- Job: the lower of two spur gears that carry the twist drive down a robot's wrist head.
- Datum: the spacer ring on its shaft, 35 mm across, which the gear must press against to clamp a bearing pair. Distances run outward from it.
- Shaft: 20.01 mm, with a 6 × 4 × 22 key from 4 to 26 and a circlip groove from 30.4. An M10 thread in its end serves for fitting.
- Upper gear: module 1.5, 80 teeth, 99 mm between axes, teeth from 18 to 30.
- Room: 47 mm across up to 5, then 85 mm across up to the cover at 35.
- Torque 5.7 N m rated, 14.2 N m at peak, both ways, up to 3,000 rpm, in grease.
- It must come off again without harm to the bearings.
- 1,500 a year.

The tooth count follows from the centre distance: 2 × 99 / 1.5 − 80 = 52, which makes 81 mm over the tips and leaves 2 mm to the housing. The face is 12 mm, the same as the upper gear's. At peak the tooth force is 14.2 / 0.039 = 364 N, or about 50 MPa in bending.

The teeth sit at the outer end of a 35 mm hub, which reaches back to the spacer and matches its diameter. Overall the gear is 30 mm long and leaves 0.4 mm for a shim before the circlip.

The bore is a press fit, 0.02 under 20 mm and 0.03 under the shaft, so that the drive doesn't rattle on its key when it reverses. A screw in the shaft's end draws the gear on. For removal, two M10 threads run right through the web on a 50 mm circle, for a puller's screws. In plain holes these would find no hold: nuts can't be set behind the web, and hooks that pass such a hole are too weak for a press fit of some 20 kN. The puller pushes on the shaft's end, so that the bearings carry none of this force. Both threads are drilled 8.5 mm and masked from carburizing. The gear is turned from 16MnCr5 bar, hobbed and case-hardened. The bore is ground after that, as hardening can move it by as much as the fit.

The part in build123d (millimetres):

```python
"""Lower gear."""

from math import acos, cos, pi, radians, sin, tan
from typing import NamedTuple
from build123d import *

X, Y, Z, O = Vector(1, 0, 0), Vector(0, 1, 0), Vector(0, 0, 1), Vector(0, 0, 0)
METRIC = {4: (0.7, 4.5, 7, 3), 5: (0.8, 5.5, 8.5, 4), 6: (1, 6.6, 10, 5), 8: (1.25, 9, 13, 6), 10: (1.5, 11, 16, 8),
          12: (1.75, 13.5, 18, 10), 16: (2, 17.5, 24, 14), 20: (2.5, 24, 30, 17), 24: (3, 26, 36, 19)}
CIRCLIPS = {17: (16.2, 1, 21), 20: (19, 1.2, 23.4), 45: (42.5, 1.75, 52), 47: (49.5, 1.75, 41), 55: (58, 2, 49), 85: (87, 2.5, 80.2), 90: (92, 2.5, 85.2)}
NIP = 0.02  # what the gear's bore is under 20, for its press fit
LEAD = 0.5  # lead-in chamfer
EDGE = 0.4  # chamfer on cut edges that a hand meets
RAMP = 20  # degrees of a lead-in that a seal passes
CORD = 2
GLAND_WIDTH = 2.7
FACE_DEPTH = 2.3
FACE_WIDTH = 4
POINT = 140  # drill point
BACKLASH = 0.08  # off each gear's tooth


def frame(at, z, x=None):
    """A place with its z along an axis."""
    return Location(Plane(at, x_dir=x or (Y if abs(z.X) > 0.9 else X), z_dir=z))


def spot(place, *point):
    return (place * Pos(*point)).position


def polar(radius, angle):
    return radius * cos(radians(angle)), radius * sin(radians(angle))


def circle_of(place, pcd, angles, z=0):
    return [spot(place, *polar(pcd / 2, a), z) for a in angles]


class Holes(NamedTuple):
    """Drilled from the points against out. tap: length of thread; jig: drilled in a jig; sunk: its mouth lies open, and is countersunk there."""
    at: list
    out: Vector
    d: float
    depth: float
    tap: float = 0
    ream: bool = False
    flat: bool = False
    jig: bool = False
    sunk: bool = False


class Facing(NamedTuple):
    """A milled face between two corners, with the cutter's radius."""
    low: tuple
    high: tuple
    out: Vector
    radius: float
    height: float = 8


class Groove(NamedTuple):
    """For a circlip in a bore; at: its inner flank."""
    at: Vector
    out: Vector
    bore: float


class Gland(NamedTuple):
    """For an O-ring in a face."""
    at: Vector
    out: Vector
    bore: float


class Rim(NamedTuple):
    """The chamfered outer edge of a round face, or the mouth of a round recess."""
    at: Vector
    out: Vector
    d: float
    mouth: bool = False


class Turned(NamedTuple):
    """Steps (diameter, up to z) from z = 0, outside and inside; clips, glands: (seat, z) of grooves for circlips and O-rings.
    ramps: the length of a long lead-in, by (side, z) of its edge."""
    outside: list
    inside: list = []
    clips: list = []
    glands: list = []
    ramps: dict = {}


class Spur(NamedTuple):
    blank: Turned
    module: float
    teeth: int
    face: tuple
    key: tuple = ()

    def seat(self):
        """The bore's longest step."""
        steps = self.blank.inside
        return max((end - start, d) for (d, end), (_, start) in zip(steps, [(0, 0), *steps]))[1]


KEY_20 = (6, 4, 2.5, 22)
# M10 right through the web, for a puller's screws; masked from carburizing. Threads are drawn at their outside diameter.
SPUR_CUTS = [Holes(circle_of(Pos(0, 0, 30), 50, (90, 270)), Z, 10, 14, 13, jig=True)]
CROSS_HUB = 35
LOWER_GEAR = Spur(Turned([(CROSS_HUB, 18), (81, 30)], [(20 - NIP, 30)]), 1.5, 52, (18, 30), KEY_20)


def outline(corners):
    with BuildSketch() as sketch:
        Polygon(*[c[:2] for c in corners], align=None)
        for c in corners:
            if len(c) > 2:
                fillet(sketch.vertices().sort_by_distance((*c[:2], 0))[0], c[2])
    face = sketch.face()
    return face if face.normal_at().Z > 0 else -face


def oblong(u0, v0, u1, v1, radius):
    return [(u0, v0, radius), (u1, v0, radius), (u1, v1, radius), (u0, v1, radius)]


def spun(profile, at=O, axis=Z):
    with BuildPart() as body:
        revolve(Plane.XZ * outline(profile), Axis.Z)
    return frame(at, axis) * body.part


def sleeve(bore, outside, length, z=0):
    return spun([(bore / 2, z), (outside / 2, z), (outside / 2, z + length), (bore / 2, z + length)])


def stepped(steps, side, ramps, stock=lambda d: 0):
    """The (r, z) line of turned steps, each free edge chamfered. side: 1 outside, -1 in a bore."""
    line, start = [], 0
    for k, (d, end) in enumerate(steps):
        for z, n, inward in ((start, k - 1, 1), (end, k + 1, -1)):
            length, slope = (ramps[side, z], tan(radians(RAMP))) if (side, z) in ramps else (LEAD, 1)
            c = length * slope + stock(d)
            free = not 0 <= n < len(steps) or side * (d - steps[n][0]) > 2 * c
            line += [(d / 2 - side * c, z), (d / 2, z + inward * c / slope)][::inward] if free else [(d / 2, z)]
        start = end
    return line


def ring_for(seat):
    """The root of an O-ring's groove on a spigot; the ring is squeezed by a quarter."""
    return round(seat - 1.5 * CORD)


def turned(t):
    length = t.outside[-1][1]
    with BuildPart() as body:
        add(spun(stepped(t.outside, 1, t.ramps) + (stepped(t.inside, -1, t.ramps)[::-1] or [(0, length), (0, 0)])))
        for seat, z in t.clips:
            add(sleeve(CIRCLIPS[seat][0], seat + 2, CIRCLIPS[seat][1] + 0.1, z), mode=Mode.SUBTRACT)
        for seat, z in t.glands:
            add(sleeve(ring_for(seat), seat + 2, GLAND_WIDTH, z), mode=Mode.SUBTRACT)
    return body.part


def drill_size(holes):
    return round(holes.d - METRIC[holes.d][0], 2) if holes.tap else holes.d


def cutters(cut):
    """The room that a machined feature takes."""
    if isinstance(cut, Holes):
        r = drill_size(cut) / 2
        tip = 0 if cut.flat else r / tan(radians((118 if cut.jig else POINT) / 2))
        mouth = [(r, -cut.tap), (cut.d / 2, -cut.tap)] if cut.tap else []
        mouth += [(cut.d / 2, -EDGE), (cut.d / 2 + EDGE + 0.5, 0.5)] if cut.sunk else [(cut.d / 2, 0.5)]
        hole = spun([(0, -cut.depth - tip), (r, -cut.depth), *mouth, (0, 0.5)])
        return [frame(p, cut.out) * hole for p in cut.at]
    if isinstance(cut, Groove):
        d, thick, _ = CIRCLIPS[cut.bore]
        return [frame(cut.at, cut.out) * sleeve(0, d, thick + 0.1)]
    if isinstance(cut, Gland):
        return [frame(cut.at, cut.out) * sleeve(cut.bore, cut.bore + 2 * FACE_WIDTH, FACE_DEPTH + 0.5, -FACE_DEPTH)]
    if isinstance(cut, Rim) and cut.mouth:
        return [spun([(cut.d / 2 + EDGE + 1, 1), (cut.d / 2 - 1, -EDGE - 1), (cut.d / 2 - 1, 1)], cut.at, cut.out)]
    if isinstance(cut, Rim):
        return [spun([(cut.d / 2 - EDGE - 1, 1), (cut.d / 2 + 1, -EDGE - 1), (cut.d / 2 + 1, 1)], cut.at, cut.out)]
    if isinstance(cut, Facing):
        place = frame((Vector(cut.low) + Vector(cut.high)) / 2, cut.out)
        u, v, _ = (abs(c) for c in spot(place.inverse(), cut.high))
        return [place * Solid.extrude(outline(oblong(-u, -v, u, v, cut.radius)), Z * cut.height)]
    r, core, h = cut.d / 2, cut.island / 2, cut.height
    lead, slope = (cut.ramp[0], tan(radians(cut.ramp[1]))) if cut.ramp else (LEAD, 1)
    if cut.fit and core:
        top = [(r, h + 0.5), (core - (lead + 0.5) * slope, h + 0.5), (core, h - lead)]
    elif cut.fit:
        top = [(r, h - lead), (r + (lead + 0.2) * slope, h + 0.2), (0, h + 0.2)]
    else:
        top = [(r, h), (core, h)]
    return [spun([(core, 0), (r, 0), *top], cut.at, cut.out)]


def machine(cuts):
    """Takes the features off the piece that is being built."""
    if cuts:
        add([room for cut in cuts for room in cutters(cut)], mode=Mode.SUBTRACT)


def keyway_top(key, bore):
    return round(bore / 2 + key[1] - key[2] + 0.2, 1)


def keyway(key, bore, z0, z1):
    return Solid.make_box(keyway_top(key, bore), key[0], z1 - z0, Plane((0, -key[0] / 2, z0)))


def flank(module, teeth):
    """Radius and half angle along a 20 degree involute tooth, from root to tip."""
    r, involute = module * teeth / 2, lambda a: tan(a) - a
    base, half = r * cos(radians(20)), (pi * module / 2 - BACKLASH) / (2 * r) + involute(radians(20))
    return [(q, half - involute(acos(min(base / q, 1)))) for q in (r + module * k for k in (-1.25, -0.65, 0.15, 1.02))]


def tooth_gap(side, teeth):
    """The gap after the tooth on +x."""
    left = [(q * cos(a), q * sin(a)) for q, a in side]
    right = [(q * cos(2 * pi / teeth - a), q * sin(2 * pi / teeth - a)) for q, a in side]
    with BuildSketch() as gap:
        with BuildLine():
            ThreePointArc(*left[1:])
            ThreePointArc(*right[1:])
            Polyline(left[1], left[0], right[0], right[1])
            Polyline(left[-1], polar(side[-1][0] * 1.03, 180 / teeth), right[-1])
        make_face()
    return gap.face()


gear = LOWER_GEAR
cuts = SPUR_CUTS

with BuildPart() as wheel:
    add(turned(gear.blank))
    gap = Solid.extrude(Pos(0, 0, gear.face[0] - 0.5) * tooth_gap(flank(gear.module, gear.teeth), gear.teeth), Z * (gear.face[1] - gear.face[0] + 1))
    with PolarLocations(0, gear.teeth):
        add(gap, mode=Mode.SUBTRACT)
    if gear.key:
        add(keyway(gear.key, gear.seat(), -1, gear.blank.outside[-1][1] + 1), mode=Mode.SUBTRACT)
    machine(cuts)

result = wheel.part
```
